A grill's lid arm turns on this part, and must turn stiffly, so that a raised lid does not fall.

Stack on the hinge axis, outward from a fixed steel washer on which the part seats:

1. Two disc springs, 20 × 10.2 × 0.8 mm, 1.35 mm high when free, set rim to rim. Each must be pressed 0.4 mm lower, where the pair gives 735 N.
2. A bronze friction washer, 1.5 mm thick, 10.4 mm bore, that does not turn.
3. The stainless arm, 3 mm thick, with a 10 mm hole. It swings through 93°.
4. The head of an M6 screw, 10.5 mm across.

The force must not depend on how hard the screw is tightened. About 1.9 Nm of friction is wanted per arm, without grease. Two per grill, 2,000 a year.

The screw clamps the bush solidly against its seat, so the length of the bush alone sets the springs. Two springs pressed to 0.95 mm take 1.9 mm; with 1.5 mm of washer and 3 mm of arm, the flange's inner face must lie 6.4 mm from the seat. The flange adds 1.6 mm, which makes 8.0 mm overall.

The flange is also the second friction face. At 13 mm diameter it bears on a ring round the arm's 10 mm hole: 735 N / 54 mm² = 14 MPa. Two faces give 2 × 735 N × 0.22 × 5.8 mm = 1.9 Nm. The friction value needs a test.

Phosphor bronze rubs on stainless without seizing. The barrel is 9.9 mm, 0.1 mm under the arm's hole, and the bore is 6.2 mm.

An error of 0.1 mm in length shifts each spring by 0.05 mm, roughly a tenth of the force. So seat and friction face are turned in one chucking.

The part in FreeCAD (millimetres):

```python
"""Hinge bush. Clamped by its screw; carries the arm and the brake, and its flange is the outer friction face.

z runs inward from the flange's outer face, under the screw's head, to the seat at z = 8.
"""

import FreeCAD as App
import Part
from FreeCAD import Vector

T = 1.5  # sheet thickness of the grill's housing
BAR_T = 3
HALF = 128
TOWER_OUT = HALF - T
ARM_X = 131.5
HINGE_HOLE = 10
BUSH_BORE = 6.2
BUSH_PLAY = 0.1
WASHER_T = {4: 0.8, 5: 1, 6: 1.6}
HINGE_FLANGE = 13
BRAKE_X = TOWER_OUT + WASHER_T[6]  # the bush seats on a washer, so its length sets the springs
HINGE_BUSH_L = ARM_X + BAR_T + WASHER_T[6] - BRAKE_X

flange = Part.makeCylinder(HINGE_FLANGE / 2, WASHER_T[6])
barrel = Part.makeCylinder(
    (HINGE_HOLE - BUSH_PLAY) / 2, HINGE_BUSH_L - WASHER_T[6], Vector(0, 0, WASHER_T[6])
)
seat_edges = [e for e in barrel.Edges if e.BoundBox.ZMin > HINGE_BUSH_L - 0.1]
barrel = barrel.makeChamfer(0.2, seat_edges)
bore = Part.makeCylinder(BUSH_BORE / 2, HINGE_BUSH_L + 2, Vector(0, 0, -1))

bush = flange.fuse(barrel).cut(bore)

result = bush
Part.show(result)
```
